- Keeps a check ball inside the top of a keg coupler's beer tube, guides it, and lets the beer past.
- Datum: the floor of the seat in the tube's end. The seat is 17 mm across and 2.5 mm deep.
- Below the floor the tube is 15 mm across for 11.2 mm, then closes in to the ball's cone.
- Ball: nylon, 10 mm; at rest its centre lies 10.7 mm below the datum. It must lift at least 5 mm.
- A rubber washer with an 11 mm bore is clamped over the tube's end and shuts the seat.
- The beer's way must stay wider than the 33 mm² throat under the ball.
- It must stay put while the tube is handled before the washer goes on, and come out for cleaning.
- Beer and line cleaner, 0 to 60 °C. 10,000 a year.

Since the washer shuts the seat, the retainer needs only a light grip of its own. The ring is 16.5 mm across, loose in the 17 mm seat, and three nibs stand out to 17.2 mm. They sit midway between the spokes, where the ring can give, and a bevel at their lower edge leads them in.

Three spokes, 1.4 mm wide like the ring, stop the ball after 5.7 mm of lift. Through the washer's bore they leave about 70 mm², twice the throat.

From each spoke a leg reaches 10 mm down, ending just over 1 mm above the narrowing. The legs' inner edges stand 5.3 mm from the axis, so the ball has 0.3 mm all round to swell when wet. Their outer edges clear the tube by 0.3 mm.

I injection mould it in nylon 6. The legs taper slightly so that they leave the mould.

CAD program (FreeCAD, mm):

```python
"""Ball retainer."""

import math

import FreeCAD as App
import Part
from FreeCAD import Vector

BALL_ROOM = 15
BALL_D, BALL_PLAY = 10, 0.3  # room for the wet nylon to swell
RETAINER_D, RETAINER_H, RETAINER_WALL, RETAINER_LEG = 17, 2.5, 1.4, 10  # shut in by the washer
RETAINER_PLAY, NIB_W, RETAINER_GRIP = 0.5, 3, 0.2  # on the diameter: the ring is loose in its seat, and three nibs on it grip


def turned(points):
    """A solid of revolution about z through (r, z) corners."""
    corners = [Vector(x, 0, z) for x, z in points]
    profile = Part.Face(Part.makePolygon(corners + corners[:1]))
    return profile.revolve(Vector(0, 0, 0), Vector(0, 0, 1), 360)


r = (RETAINER_D - RETAINER_PLAY) / 2

# Nibs, midway between the spokes, where the ring gives
nib = Part.makeBox(RETAINER_WALL, NIB_W, RETAINER_H, Vector(r - RETAINER_WALL / 2, -NIB_W / 2, 0))
envelope = turned([(0, 0), (r, 0), ((RETAINER_D + RETAINER_GRIP) / 2, 0.5), ((RETAINER_D + RETAINER_GRIP) / 2, RETAINER_H), (0, RETAINER_H)])
nibs = [nib.rotated(Vector(0, 0, 0), Vector(0, 0, 1), angle).common(envelope) for angle in (60, 180, 300)]

retainer = Part.makeCylinder(r, RETAINER_H).cut(Part.makeCylinder(r - RETAINER_WALL, RETAINER_H))
spoke = Part.makeBox(r - RETAINER_WALL / 2, RETAINER_WALL, RETAINER_H, Vector(0, -RETAINER_WALL / 2, 0))
spokes = [spoke.rotated(Vector(0, 0, 0), Vector(0, 0, 1), angle) for angle in (0, 120, 240)]

# Three legs guide the ball
inner = BALL_D / 2 + BALL_PLAY
outer = BALL_ROOM / 2 - BALL_PLAY
draft = RETAINER_LEG * math.tan(math.radians(0.6))
leg = Part.makeWedge(
    inner, 0, -RETAINER_WALL / 2, -RETAINER_WALL / 2 + draft, inner + draft,
    outer, RETAINER_LEG, RETAINER_WALL / 2, RETAINER_WALL / 2 - draft, outer - draft,
).rotated(Vector(0, 0, 0), Vector(1, 0, 0), -90)  # the wedge narrows along y: turn it to point down
legs = [leg.rotated(Vector(0, 0, 0), Vector(0, 0, 1), angle) for angle in (0, 120, 240)]

result = retainer.multiFuse(nibs + spokes + legs).removeSplitter()
Part.show(result)
```
